Two 608 bearings (22 mm outside, 7 mm wide), with a 6 mm spacer between them, carry each wheel of a home robot, and this block holds them on a 3 mm steel arm. From the arm's outer face, where a 19 mm hole is ringed by three M3 threads on a 36 mm circle, the wheel's hub begins at 23 mm and its lip, 30 mm inside, reaches back to 18 mm to keep hair out; the shell's slot for the block is 32 mm wide and begins 11.5 mm out. At 27 mm the tyre, of 80 mm radius, brings 40 N upward and 24 N sideways at the floor. Yearly need: 3,000.

Everything here is round about one axis, so the block is turned from 6061-T6 bar, with seat and flange face cut together to keep them square.

The seat is 22 mm across and 20 mm deep, exactly the two bearings and their spacer. A shoulder with a 19 mm opening stops them outside, and the arm, whose hole is also 19 mm, shuts them in. No circlip is needed in the block.

The body is 28 mm across. That leaves a 3 mm wall round the bearings and 1 mm to the wheel's lip, which overlaps it by 4 mm. It ends at 22 mm, 1 mm short of the hub.

The flange is 44 mm across and 5 mm thick. The tyre's load tips it with 24 × 80 + 40 × 27 = 3,000 N mm, which, with the sideways pull, puts about 70 N on the worst of three M3 screws.

The model, in build123d:

```python
"""Bearing block. Its flange lies on the cradle's arm, z = 0, which shuts the bearings in."""

import math
from build123d import *

CLEAR = {2: 2.4, 3: 3.4, 4: 4.5, 5: 5.5, 6: 6.2}
WHEEL_BEARING, WHEEL_SPACER = (8, 22, 7, 12.5), 6  # 608: bore, outside, width, inner ring's shoulder
BLOCK_D, BLOCK_FLANGE_D, BLOCK_FLANGE_T, BLOCK_PCD = 28, 44, 5, 36


def circle_of(d, count, start=0.0):
    return [(d / 2 * math.cos(a), d / 2 * math.sin(a)) for a in (math.radians(start + k * 360 / count) for k in range(count))]


def turned(*outline):
    """A solid of revolution about z through (radius, z) corners."""
    with BuildPart() as solid:
        with BuildSketch(Plane.XZ):
            Polygon(*outline, align=None)
        revolve(axis=Axis.Z)
    return solid.part


def stack(bearing, spacer):
    return 2 * bearing[2] + spacer


seat, bore = stack(WHEEL_BEARING, WHEEL_SPACER), WHEEL_BEARING[1] / 2
with BuildPart() as block:
    add(turned((bore + 0.5, 0), (BLOCK_FLANGE_D / 2, 0), (BLOCK_FLANGE_D / 2, BLOCK_FLANGE_T), (BLOCK_D / 2, BLOCK_FLANGE_T), (BLOCK_D / 2, seat + 1.5), (BLOCK_D / 2 - 0.5, seat + 2),
               (bore - 1.5, seat + 2), (bore - 1.5, seat), (bore, seat), (bore, 0.5)))
    with Locations(*circle_of(BLOCK_PCD, 3)):
        Hole(CLEAR[3] / 2)

result = block.part
```
